- Job: carries a swing-arm sprue picker on a moulding machine's platen and lets its column turn above. 300 a year.
- Datum: the swivel axis where it meets the platen's top; y points away from the mould.
- Platen: M10 threads at x ±76, y −190, −138, −86 and −34.
- Above: a steel ring of 184 mm turns on a flat face at z 116. The fixed pivot inside it has a 60 mm spigot, 2.5 mm long, and four M8 screws at x ±29, y ±29.
- An 8 mm pin at radius 75 mm, towards −x and −y at 45°, stops the turn.
- Load: about 40 kg with its centre 250 mm towards the mould, and stops of 410 N sideways at z 620.
- Warm, oily shop.

The swivel axis lies behind every bolt, so the foot has to lean back from its base to the deck. The sideways stop makes 410 N × 0.62 m = 250 N m. Two cheeks, 92 mm apart between their middles, take it as 2.7 kN each, which is under 5 MPa. A 14 mm web joins them.

I sand cast it in A356. The pockets open to front and back and the parting lies in the web, so no core is needed. The cheeks are 14 mm thick at the parting and thin out with the draft.

The sole is relieved 4 mm in the middle, so it bears on its rim and doesn't rock. Spot faces leave 21 mm under the bolt heads. All eight holes are drilled, though the four corners suffice: 250 N m over 165 mm is 0.8 kN a bolt. The deck is milled standing on the sole, with a pilot 3 mm deep for the pivot.

The part in build123d (millimetres):

```python
"""Foot."""

import math
from build123d import *

PX = Vector(1, 0, 0)
PZ = Vector(0, 0, 1)
NX = -PX
NZ = -PZ
SIDES = (-1, 1)
CUT = Mode.SUBTRACT
CLEARANCE = {3: 3.4, 4: 4.5, 5: 5.5, 6: 6.6, 8: 9, 10: 11}
ROUNDED = [(0, 4), (0.5, 2), (2, 0.5), (4, 0)]  # R4 at the floor of a cast pocket: height, inset
PRESS = 0.02
FOOT_FRONT, FOOT_BACK, FOOT_HALF, FOOT_PLATE = -205, -20, 89, 25
FOOT_TOP, DECK, DECK_HALF, DECK_FRONT, DECK_BACK = 116, 15, 64, -80, 68
CHEEK_OUT, CHEEK_IN = 53, 39
FOOT_PARTING, FOOT_WEB, FOOT_DRAFT = -58, 14, math.tan(math.radians(1))
FOOT_FLOOR, SPOT_FACE, SPOT_Z = 13, 22, 21
SOLE_RELIEF, SOLE_DEPTH = (96, 150, 20), 4  # the sole bears on its rim
CHEEK_HOLE = (CHEEK_OUT, -38, 87)
FOOT_HOLES = [(s * 76, -190 + 52 * k, SPOT_Z) for s in SIDES for k in range(4)]
PIVOT_PILOT = 60
PILOT_DEPTH = 3
PIVOT_SCREWS = [(sx * 29, sy * 29) for sx in SIDES for sy in SIDES]
SWIVEL_STOP_R = 75
SWIVEL_STOP_AT = 225
SWIVEL_PIN = Vector(SWIVEL_STOP_R, 0, FOOT_TOP).rotate(Axis.Z, SWIVEL_STOP_AT)


def pose(at, z=PZ, x=None):
    """The place of a piece whose origin is at `at`, with its own z and x along the given ways."""
    return Location(Plane(origin=Vector(at), x_dir=x, z_dir=z))


def across(y):
    """The upright sketch plane at y, with x to the right and z up; its normal is -y."""
    return Plane.XZ.offset(-y)


def arcs(circles, inset=0):
    """A face bounded by arcs (x, y, radius; negative if hollow) and the tangents between them, anticlockwise."""
    circles = [(Vector(x, y), r - inset) for x, y, r in circles]
    runs = []
    for (a, ra), (b, rb) in zip(circles, circles[1:] + circles[:1]):
        out = (b - a).normalized().rotate(Axis.Z, -math.degrees(math.acos((ra - rb) / (b - a).length)))
        runs.append((a + out * ra, b + out * rb))
    edges = []
    for (start, end), (following, _) in zip(runs, runs[1:] + runs[:1]):
        edges.append(Edge.make_line(start, end))
        if (following - end).length > 1e-6:
            edges.append(Edge.make_tangent_arc(end, end - start, following))
    return Face(Wire(edges))


def outline(corners):
    """A face through corners (x, y), or (x, y, radius) where they are rounded, anticlockwise."""
    points, circles = [Vector(c[0], c[1]) for c in corners], []
    for k, corner in enumerate(corners):
        back, on = (points[k - 1] - points[k]).normalized(), (points[(k + 1) % len(points)] - points[k]).normalized()
        r = corner[2] if len(corner) > 2 else 0
        centre = points[k] + (back + on) * (r / abs(back.cross(on).Z)) if r else points[k]
        circles.append((centre.X, centre.Y, math.copysign(r, on.cross(back).Z)))
    return arcs(circles)


def mirrored(half):
    """The corners of a right half, from the bottom up, followed by those of the left."""
    return [*half, *[(-c[0], *c[1:]) for c in reversed(half) if c[0]]]


def drafted(circles, steps, mode=Mode.ADD):
    """A solid along y whose outline of arcs steps in: (y, inset) from one end to the other."""
    wires = [across(y) * arcs(circles, inset).outer_wire() for y, inset in steps]
    sides = [Face.make_surface_from_curves(a, b) for low, high in zip(wires, wires[1:]) for a, b in zip(low.edges(), high.edges())]
    add(Solid(Shell([Face(wires[0]), *sides, Face(wires[-1])])).fix(), mode=mode)


def turned(profile, mode=Mode.ADD, place=Location()):
    """Revolves a profile of (diameter, z) about z."""
    add(place * Solid.revolve(Face(Wire.make_polygon([(d / 2, 0, z) for d, z in profile])), 360, Axis.Z), mode=mode)


def holes(d, places, way, depth):
    add([Solid.make_cylinder(d / 2, depth, Plane(Vector(at), z_dir=way)) for at in places], mode=CUT)


def seat(d, at, way, depth, lead=0.5):
    """A bored or reamed hole with a lead-in."""
    turned([(0, 0), (d + 2 * lead, 0), (d, lead), (d, depth), (0, depth)], CUT, pose(at, way))


def foot_casting(stock=0):
    """Base plate, two leaning cheeks with a web between them, and the deck; drawn both ways along y."""
    def section(y):
        less = abs(y - FOOT_PARTING) * FOOT_DRAFT
        pad = stock and stock + (FOOT_PARTING - FOOT_FRONT) * FOOT_DRAFT - less
        low, high = FOOT_PLATE - less, FOOT_TOP - DECK + less
        return across(y) * outline(mirrored([(FOOT_HALF - less, -pad), (FOOT_HALF - less, low), (CHEEK_OUT - less, low, 4),
                                             (CHEEK_OUT - less, high, 4), (DECK_HALF - less, high, 2), (DECK_HALF - less, FOOT_TOP + pad)]))

    def pocket(floor, way, depth):
        corners = [(CHEEK_IN - 6, FOOT_FLOOR + 6, 6), (CHEEK_IN - 6, FOOT_TOP - DECK - 6, 6)]
        drafted(mirrored(corners), [(floor + way * y, inset) for y, inset in (*ROUNDED, (depth, -depth * FOOT_DRAFT))], CUT)

    with BuildPart() as casting:
        loft([section(y) for y in (FOOT_FRONT - 1, FOOT_PARTING, DECK_BACK + 1)], ruled=True)
        pocket(FOOT_PARTING - FOOT_WEB + 2, -1, FOOT_PARTING - FOOT_FRONT)
        pocket(FOOT_PARTING + 2, 1, DECK_BACK - FOOT_PARTING)
        side = outline([(FOOT_FRONT, -10), (FOOT_BACK, -10), (FOOT_BACK, 22), (46, 96, 10), (DECK_BACK, 104), (DECK_BACK, FOOT_TOP + 10),
                        (DECK_FRONT, FOOT_TOP + 10), (DECK_FRONT, 102, 4), (FOOT_FRONT, 20, 4)])
        extrude(Plane.YZ * side, FOOT_HALF + 5, both=True, mode=Mode.INTERSECT)
        plan = outline(mirrored([(FOOT_HALF - 2, FOOT_FRONT - 0.5, 10), (FOOT_HALF + 4, FOOT_BACK), (DECK_HALF + 2, DECK_BACK - 14), (DECK_HALF - 14, DECK_BACK + 2)]))
        extrude(Plane.XY.offset(-10) * plan, FOOT_TOP + 20, mode=Mode.INTERSECT)
    return casting.part


def sole_relief():
    with BuildSketch(Plane.XY.offset(SOLE_DEPTH), mode=Mode.PRIVATE) as floor, Locations((0, (FOOT_FRONT + FOOT_BACK) / 2)):
        RectangleRounded(*SOLE_RELIEF)
    return floor.sketch.face()


with BuildPart() as foot:
    add(foot_casting())
    holes(SPOT_FACE, FOOT_HOLES, PZ, FOOT_PLATE)
    holes(CLEARANCE[10], FOOT_HOLES, NZ, SPOT_Z)
    seat(PIVOT_PILOT, (0, 0, FOOT_TOP), NZ, PILOT_DEPTH)
    holes(8, [(x, y, FOOT_TOP) for x, y in PIVOT_SCREWS], NZ, DECK + 1)
    seat(8 - PRESS, SWIVEL_PIN, NZ, 16)
    extrude(sole_relief(), SOLE_DEPTH, dir=NZ, mode=CUT)
    holes(5, [CHEEK_HOLE], NX, CHEEK_OUT - CHEEK_IN + 2)

result = foot.part
```
